- Closes the right side of a splash box round a drilling spindle on a stone saw.
- Datum: lower right corner of the front face of the steel plate that carries the spindle. The plate is 12 mm thick, its right edge straight and 304 mm high.
- The rest of the box is one folded sheet, left side and front. The inside of its front is 198 mm ahead of the datum, and its right edge ends 2 mm outside the plate's edge.
- A shelf closes the top at 304 mm, ending 0.5 mm inside the plate's edge.
- The raised drill bit ends level with the plate's lower edge; nothing may hang lower, as slabs pass below.
- The box comes off for service: two M5 threads in the plate's edge, 6 mm behind its front face, 25 and 260 mm up.
- Load: spray, and about half the weight of the box, which is 3.2 kg with the door in its front; two more screws hold its left side. 60 a year.

This is a flat lid that bears only spray and about 16 N of the box's weight, at two screws, so it stays a flat sheet: 2 mm stainless 304, cut by laser and welded to the folded sheet's edge. With it the box becomes one piece that comes off downward.

Keeping this side separate leaves the other sheet with a single bend.

It is 304 mm high, from the shelf's top to the plate's lower edge: low enough to shield the raised bit, and no lower than the plate, so slabs still pass. At 214 mm deep, it reaches from the inside of the front sheet to 4 mm behind the carrying plate.

Two 5.5 mm holes match the M5 threads in the plate's edge, so the screws are reached from outside. Stainless steel stands the constant wet without paint.

The part in CadQuery (millimetres):

```python
"""Drill hood side. x runs to the right, y to the back and z up; the brief's datum lies at (114, -30, -210)."""

import cadquery as cq

SHEET = 2
CLEARANCE = {3: 3.4, 4: 4.5, 5: 5.5, 6: 6.6, 8: 9, 10: 11, 12: 13.5, 16: 17.5}
DRILL_BOX = 232
DRILL_Z = (-210, 94)
DRILL_Y, DRILL_FRONT, DRILL_PLATE_T = -30, -230, 12
DRILL_BACK = DRILL_Y + DRILL_PLATE_T + 4

DRILL_HOOD_BOLTS = [(DRILL_Y + DRILL_PLATE_T / 2, z) for z in (-185, 50)]

result = (
    cq.Workplane("XY", origin=(DRILL_BOX / 2 - SHEET, DRILL_FRONT + SHEET, DRILL_Z[0]))
    .box(SHEET, DRILL_BACK - DRILL_FRONT - SHEET, DRILL_Z[1] - DRILL_Z[0], centered=False)
    .faces(">X")
    .workplane(origin=(0, 0, 0))
    .pushPoints(DRILL_HOOD_BOLTS)
    .hole(CLEARANCE[5])
)
```
